- Hold the outer rings of a spindle's two front ball bearings in their steel housing. Positions are in mm behind the bearings' rear face, at their full width.
- Bearings: 55 outside. The outer ring's flat face runs from 49.3 to 53 diameter. The inner ring, up to 38.2 across, turns. The pair may be up to 0.5 narrower than nominal.
- Housing: its 55 bore ends at 1.9, in a face 68.96 across with six M3 threads, 8 deep, evenly spaced on a 62.5 circle.
- Shaft: a collar of 36 diameter turns between 0 and 6. The part goes on from the front, where the shaft is at most 30; the rotor behind is 37.4.
- Room: a 70 bore around it, and the winding from 12 on.
- Load: 100 N rearward from the bearings. The screws are tightened to 0.6 Nm.
- Surroundings: warm, closed motor room.
- 1,500 a year.

The bearings end 1.9 mm inside the housing, so the ring needs a pilot that reaches in and presses on the outer race alone.

- **Pilot:** 54.96 mm across and 2.5 long. It centres the ring in the 55 bore and leaves 0.6 mm between flange and housing. With a pair 0.5 narrower, 0.1 remains, so the screws still clamp the bearings and not the housing.
- **Recess:** 49 mm across and 1 deep. Without it the ring would rub on the turning inner race, which is wider than the 36.6 bore behind.
- **Bore:** 36.6 mm clears the collar by 0.3 all round.
- **Flange:** 69 mm across and 3.5 thick, with six 3.4 holes. It clears the 70 bore by 0.5 a side. The push is 100 / 6 = 17 N a screw, but tightening pulls far harder: about 0.6 / (0.2 × 0.003) = 1000 N in each. As the flange stands clear of the housing, the six screws dish the ring, with a lever of 5.7 mm from the middle of the outer race's face. The 5 mm thick part between bore and pilot's outside would bear this alone at 6 × 6000 × 5.7 / (2π × 5² × 18.3 × ln(27.48 / 18.3)) = 176 MPa.

Free-cutting steel, which turns quickly, is strong enough: drawn bar of this size yields at about 245 MPa. The ring is turned, drilled, tumbled and blackened against rust.

CAD program (CadQuery, mm):

```python
"""Retainer."""

import cadquery as cq

M3_CLEAR = 3.4
SPIGOT_PLAY = 0.04
END_GAP = 0.3
NUT_ROOM = 49
FRONT_OD = 55
RETAINER_D, RETAINER_T, RETAINER_PILOT, RETAINER_RELIEF = 69, 6, 2.5, 1  # its pilot enters the bearings' seat
RETAINER_PCD = 62.5
RETAINER_SCREWS = 6
THRUST_D = 36


def steps(z, *rows):
    """A stepped round from z on: each row is a diameter and where it ends."""
    body = cq.Workplane("XY")
    for d, end in rows:
        body = body.union(cq.Workplane("XY", origin=(0, 0, z)).circle(d / 2).extrude(end - z))
        z = end
    return body


retainer = (
    steps(0, (FRONT_OD - SPIGOT_PLAY, RETAINER_PILOT), (RETAINER_D, RETAINER_T))
    .cut(steps(0, (NUT_ROOM, RETAINER_RELIEF), (THRUST_D + 2 * END_GAP, RETAINER_T)))
    .cut(
        cq.Workplane("XY")
        .polarArray(RETAINER_PCD / 2, 0, 360, RETAINER_SCREWS)
        .circle(M3_CLEAR / 2)
        .extrude(RETAINER_T)
    )
)

result = retainer
```
